In a foam drone the battery is the heaviest single item, and it is changed several times a day. This part lies between the battery and the foam floor, so that straps have something firm to pull on.

Datum: x aft from the nose, y from the centreline, z up.

- Battery: 170 x 66 x 42 mm, 0.95 kg, centred on x 230. It lies directly on this part.
- The pocket is 171 mm long with its floor at z 40. The part stays on the floor for good. Keep it under 5 mm high, so that the pocket's front wall, which ends at z 60, still stops the battery.
- Two straps, 20 mm wide, cross at x 222 and 292. Channels 24 mm wide in the floor lead them underneath. They must be drawn tight round battery and part together.
- From x 110 to 204 the upper edge of a 3 mm metal plate lies on the centreline at z 40. It must never press into the battery.
- A 10 g landing loads it with 93 N.
- 1,000 a year, and every gram counts.

Foam alone would tear under the straps, and a soft battery pack must not rest on a metal edge. A stiff, light sheet solves both: 3 mm plywood, laser-cut, which needs no tool and glues well to foam.

The tray has the battery's own plan, 170 x 66 mm, with 5 mm corner radii. Its width matters: a wider tray would hold the straps off the battery's sides, and they could not be drawn tight round both.

It bridges the two strap channels and is glued to the floor everywhere else, over about 7,000 mm². If the battery tries to lift with 93 N, the bond sees 0.013 MPa. Over the metal plate the wood keeps 3 mm between edge and pack.

At 3 mm it leaves 17 mm of the pocket's front wall to stop the battery. In a 10 g landing that wall sees 93 / (66 x 17) = 0.08 MPa.

Between the straps there is an opening of 26 x 36 mm, 12 mm clear of each.

The part in build123d (millimetres):

```python
"""Battery tray. As wide as the battery, so that the straps pass round both; it shields the pack from the edge of the metal plate below.

x and y are the brief's; z is 0 at the tray's underside, which lies on the pocket's floor at z 40.
"""

from build123d import *

PLY = 3
BATTERY_X = 230  # puts the centre of gravity 400 behind the nose, about 7 % of the mean chord ahead of the neutral point
BATTERY_SIZE = (170, 66, 42)
STRAP_XS = (222, 292)


def patch(xs, ys, radius=2):
    with BuildSketch() as plan:
        with Locations((sum(xs) / 2, sum(ys) / 2)):
            RectangleRounded(abs(xs[1] - xs[0]), abs(ys[1] - ys[0]), radius)
    return plan.sketch


def about(middle, length):
    return middle - length / 2, middle + length / 2


with BuildPart() as part:
    with BuildSketch():
        add(patch(about(BATTERY_X, BATTERY_SIZE[0]), about(0, BATTERY_SIZE[1]), 5))
        with Locations((sum(STRAP_XS) / 2, 0)):
            RectangleRounded(26, 36, 6, mode=Mode.SUBTRACT)
    extrude(amount=PLY)

result = part.part
```
